- Frames the person-sized opening in an air tank's wall and gives its inside cover a seat.
- Clear opening: oval, 406.4 mm level x 304.8 mm upright.
- Datum: the tank's upright axis. The wall is 533.4 mm in outside radius and 7.94 mm thick; the ring passes through it.
- The cover, 470 x 368 mm, closes from inside against a flat gasket, 5.6 mm thick when squeezed. Its rim must stay clear of the curved wall.
- Pressure pushes the cover onto the seat with 100 kN; two bolts add up to 40 kN when there is no pressure.
- Outside, two clamp bars stand on the ring 92 mm either side of its middle. They need a flat face.
- 500 a year.

Two flat, parallel faces and an even wall suggest flat bar on edge. I roll 19 x 101.6 mm P355 bar to an oval made of four arcs, 254 and 127 mm in radius, and weld its ends together.

The curved wall sets the depth. At the cover's ends, 235 mm from the middle, the tank's bore has come back to 470 mm from the axis. With the seat at 450 mm, the cover's rim clears it by about 25 mm. The outer face is at 548.4 mm, 15 mm proud of the wall at its nearest point, which leaves room for the outside weld. That makes 98.4 mm.

The bar's 19 mm is also the seat's width: 100 kN over 22,600 mm² is 4.4 MPa on the gasket.

Rolling and welding leave the edges uneven, so the ring is stress relieved and then faced by 1.6 mm on each side.

The part in FreeCAD (millimetres):

```python
"""Manway ring. The gasket seat is at z = 0."""

import math

import FreeCAD as App
import Part
from FreeCAD import Vector

IN = 25.4
OVAL_A = 8 * IN
OVAL_B = 6 * IN
RING_T = 0.75 * IN
RING_DEPTH = 98.4  # 4 in bar, faced by 1.6 on both edges


def two_arcs(a, b):
    """Large radius, small radius and the large arc's half angle of the oval that stands for an ellipse."""
    c = math.hypot(a, b)
    return c * (c + a - b) / (2 * b), c * (c - a + b) / (2 * a), math.atan2(b, a)


OVAL_R, OVAL_END_R, OVAL_ANGLE = two_arcs(OVAL_A, OVAL_B)


def arc(centre, radius, start, size):
    circle = Part.Circle(centre, Vector(0, 0, 1), radius)
    return Part.ArcOfCircle(circle, start, start + size).toShape()


def oval(grow):
    """The manway's opening, grown all round."""
    edges = []
    for side, turn in ((1, 0), (-1, math.pi)):
        edges.append(arc(Vector(side * (OVAL_A - OVAL_END_R), 0, 0), OVAL_END_R + grow,
                         turn + OVAL_ANGLE - math.pi / 2, math.pi - 2 * OVAL_ANGLE))
        edges.append(arc(Vector(0, side * (OVAL_B - OVAL_R), 0), OVAL_R + grow,
                         turn + math.pi / 2 - OVAL_ANGLE, 2 * OVAL_ANGLE))
    return Part.Face(Part.Wire(edges))


inner = 0
outer = RING_T
height = RING_DEPTH

band = oval(outer).extrude(Vector(0, 0, height))
band = band.cut(oval(inner).extrude(Vector(0, 0, height)))

result = band
Part.show(result)
```
